The drone's arm wires run inside an aluminium tube of 27 mm bore and would chafe and rattle there. We need something that holds them in the middle, at two places in each of the four tubes: one flush with the outer end, one 22 mm inside the inner end.

The wires form a braided bundle about 8 mm across, on the tube's axis. In two of the tubes a 1.1 mm aerial cable runs beside it, about 9 mm off the axis. Cooling air for the motors flows down the same tube and must get past. The part is pushed in by hand and must stay put under rotor vibration, in damp air with traces of pesticide. Volume: 80,000 a year.

A flat disc of EPDM does all of this, and a steel-rule die cuts it from 4 mm sheet, outline and holes together. It is 27.6 mm across for the 27 mm bore, so it is squeezed about 2 % and grips by itself.

The middle hole is 8 mm, to suit the bundle. Around it, at 8.75 mm radius, are four 3.5 mm holes, which together leave 38 mm² for air. The aerial cable takes one of them, with a dab of glue, so the two tubes that carry it keep three holes, or 29 mm². The holes stand 3 mm clear of the middle hole and 3.3 mm from the rim, enough rubber for a clean cut. Both faces are alike, so the disc cannot go in the wrong way round.

CAD program (FreeCAD, mm):

```python
"""Stem bung."""

import FreeCAD as App
import Part
from FreeCAD import Vector

STEM_D = 30
STEM_WALL = 1.5
STRETCH = 0.3

STEM_BUNG = (STEM_D - 2 * STEM_WALL, 8)
BUNG_T = 4


def bung_holes(d, bore):
    return [(0, 0, bore), *[(x * (d + bore) / 4, y * (d + bore) / 4, 3.5) for x, y in ((1, 0), (0, 1), (-1, 0), (0, -1))]]


def make_bung(d, bore):
    """Grips the wires in a tube's end and lets the cooling air through"""
    bung = Part.makeCylinder(d / 2 + STRETCH, BUNG_T)
    for x, y, size in bung_holes(d, bore):
        bung = bung.cut(Part.makeCylinder(size / 2, BUNG_T, Vector(x, y, 0)))
    return bung


result = make_bung(*STEM_BUNG)
Part.show(result)
```
